A clear plastic oil sump is held up against the base plate of a vacuum pump by this part, which must press its rim evenly onto an O-ring.
- Sump: rim 66 mm in diameter and 3 mm thick, its upper face level with the base plate's face. Below the rim its wall is 57.4 mm across and narrows downward. A 1 mm fillet joins the wall to the rim's underside.
- Base plate: a flat face 93.8 mm across, with three M6 threads equally spaced on an 82 mm circle. The screw heads are 10 mm across.
- O-ring: 57 mm mean diameter, 2 mm thick in a groove 1.5 mm deep, pushing back with an assumed 3 N per mm of its length.
- Tightening the screws hard must not crush the plastic.
- The pump's stand is fitted afterwards and slides up past this part with a 94 mm bore.
- Surroundings: room air and traces of oil, outside the vacuum.
- Quantity: 600 a year.

The O-ring pushes the sump down with 3 × π × 57 = 540 N, and this has to be held all round without loading the plastic at three points. A continuous ring does that. It is turned from 6061-T6 tube and drilled.

A recess 66.4 mm across and 3.1 mm deep takes the rim. It is 0.1 mm deeper than the rim is thick, so the ring's outer face meets the base plate as the O-ring closes, and further tightening loads metal on metal. A 3 mm recess would leave nothing for tolerance: with a rim moulded 0.05 mm too thick, the screws would clamp the plastic instead. The recess's depth is held within 0.05 mm, and the sump's designer is asked to hold the rim's thickness within 0.05 mm too. The rim then sits at most 0.2 mm low, and the O-ring keeps at least 0.3 mm of squeeze, or 15 %.

The ledge under the rim is 2.9 mm thick and reaches in to a 60 mm bore, 1.3 mm clear of the sump's wall. With the whole load at its tip, 540 N over 209 mm of circumference is 2.6 N/mm, and the bending stress is 6 × 2.6 × 3.2 / 2.9² = 6 MPa.

The fillet under the rim sets the bore. It reaches out to about 59.4 mm across, and the 60 mm bore clears it even with the rim 0.2 mm off centre in its recess. With a 58 mm bore the ledge's flat would start at 58.8 mm, behind its 0.4 mm chamfer, and its edge would dig into the plastic.

Outside the recess the ring is 6 mm thick. Its 93 mm diameter backs the whole of each screw head and still passes the stand's bore. The three holes are 6.6 mm.

The model, in build123d:

```python
"""Sump ring. z = 0 is its lower face, where the screw heads bear; its upper face, at z = 6, meets the base plate."""

from build123d import *

EDGE = 0.4
LOOSE = 0.2
CLEAR = {3: 3.4, 4: 4.5, 5: 5.5, 6: 6.6}  # clearance holes
BOSS_D = 94
BASE_PCD = 82
SUMP_BORE = 50
SUMP_WALL = 3
SUMP_RIM = 66
SUMP_RING_H = 6
RIM_PLAY = 0.1  # the recess is so much deeper than the rim, each held within 0.05, and keeps the screws from clamping the plastic
CUT = Mode.SUBTRACT


def around(pcd, count, start=0):
    return [Rot(0, 0, start + k * 360 / count) * Pos(0, -pcd / 2) for k in range(count)]


SUMP_SCREWS = around(BASE_PCD, 3)


def wall(inner, outer, low, high, mode=Mode.ADD):
    """A rectangle of a half section, between two diameters and two heights."""
    with Locations(((inner + outer) / 4, (low + high) / 2)):
        Rectangle((outer - inner) / 2, high - low, mode=mode)


def break_corners(half, size=EDGE):
    """Chamfers the outside corners of a half section, but not those of its lead-ins."""
    face = half.face()
    quadrants = lambda v: sum(face.is_inside((v.X + x, v.Y + y)) for x in (-0.02, 0.02) for y in (-0.02, 0.02))
    sloped = [v for e in half.edges() if 0.1 < abs((e % 0).X) < 0.6 for v in e.vertices()]
    chamfer([v for v in half.vertices() if v.X > size and quadrants(v) == 1 and v not in sloped], size)


def disc(d, low, high, mode=Mode.ADD):
    with Locations((0, 0, (low + high) / 2)):
        Cylinder(d / 2, high - low, mode=mode)


with BuildPart() as ring:
    with BuildSketch(Plane.XZ) as half:
        wall(SUMP_BORE + 2 * SUMP_WALL + 4, BOSS_D - 1, 0, SUMP_RING_H)  # clears the fillet under the sump's rim
        wall(0, SUMP_RIM + 2 * LOOSE, SUMP_RING_H - SUMP_WALL - RIM_PLAY, SUMP_RING_H, CUT)
        break_corners(half)
    revolve(axis=Axis.Z)
    with Locations(*SUMP_SCREWS):
        disc(CLEAR[6], 0, SUMP_RING_H, CUT)

result = ring.part
```
